- Purpose: hold a rubber-like buffer at the end of a vertical guide, where a lifting carriage must stop if its limit switch fails.
- Datum: the buffer's mounting face, x pointing away from the carriage; z is height above the rail's seat.
- Seat: flat steel, 30 mm wide, ending at x = 40, with M6 threads on the rail's centre line at x = 18 and 32.
- Buffer: 40 mm diameter, 30 mm high, with an M8 stud 9 mm long.
- The carriage plate's edge arrives between z = 30 and 45. The rail, 17.5 mm high, reaches under the buffer.
- Load: two brackets share the drive's peak of 2,156 N and 330 N of weight, so 1,250 N each.
- 160 a year; indoors, visible, dusty.

The buffer must meet the whole plate edge without touching the rail. With its centre at z = 48 it covers heights 28 to 68, which takes in the edge and clears the rail by 10.5 mm.

A 40 mm length of 80 × 80 × 10 steel angle, sawn down to 70 × 40 and milled square in its inner corner, gives foot and upright in one piece, with no weld. The upright has an M8 thread through its 10 mm, enough for the 9 mm stud. The foot has two 6.6 mm holes; the first leaves 3 mm between its screw's head and the upright.

The highest stress is in the foot at that first hole. 1,250 N at 43 mm above the foot's mid-thickness gives 54 N m. Over 33.4 mm of remaining width that is about 97 N/mm², less than half the yield of S235. The piece is powder coated.

CAD program (build123d, mm):

```python
"""Stop bracket. A length of angle: x runs away from the carriage, z out from the rail's seat."""

from build123d import *

CLEAR = {3: 3.4, 4: 4.5, 5: 5.5, 6: 6.6, 8: 9, 10: 11, 16: 18}  # clearance holes, up to M10 to ISO 273 medium
STOP_REACH, STOP_FOOT, STOP_T, STOP_W = 70, 40, 10, 40
STOP_SCREW_AT, STOP_BUFFER = (18, 32), 48
UP = (0, 0, 1)
FRONT = (-1, 0, 0)
HANGING = (Align.CENTER, Align.CENTER, Align.MAX)


def at(origin, z_dir=UP, x_dir=None):
    return Location(Plane(origin=origin, x_dir=x_dir, z_dir=z_dir))


def bore(points, way, d, depth):
    """Plain holes that start at points on the face which looks along way."""
    with Locations(*[at(p, way) for p in points]):
        Cylinder(d / 2, depth, align=HANGING, mode=Mode.SUBTRACT)


def outline(points):
    """A polygon, taken anticlockwise."""
    corners = [Vector(p) for p in points]
    turn = sum(a.cross(b).Z for a, b in zip(corners, corners[1:] + corners[:1]))
    Polygon(*(corners if turn > 0 else corners[::-1]), align=None)


STOP_HOLES = [(u, 0, STOP_T) for u in STOP_SCREW_AT]

with BuildPart() as bracket:
    with BuildSketch(Plane.XZ):
        outline([(0, 0), (STOP_FOOT, 0), (STOP_FOOT, STOP_T), (STOP_T, STOP_T), (STOP_T, STOP_REACH), (0, STOP_REACH)])
    extrude(amount=STOP_W / 2, both=True)
    bore(STOP_HOLES, UP, CLEAR[6], STOP_T)
    bore([(0, 0, STOP_BUFFER)], FRONT, 8, STOP_T)

result = bracket.part
```
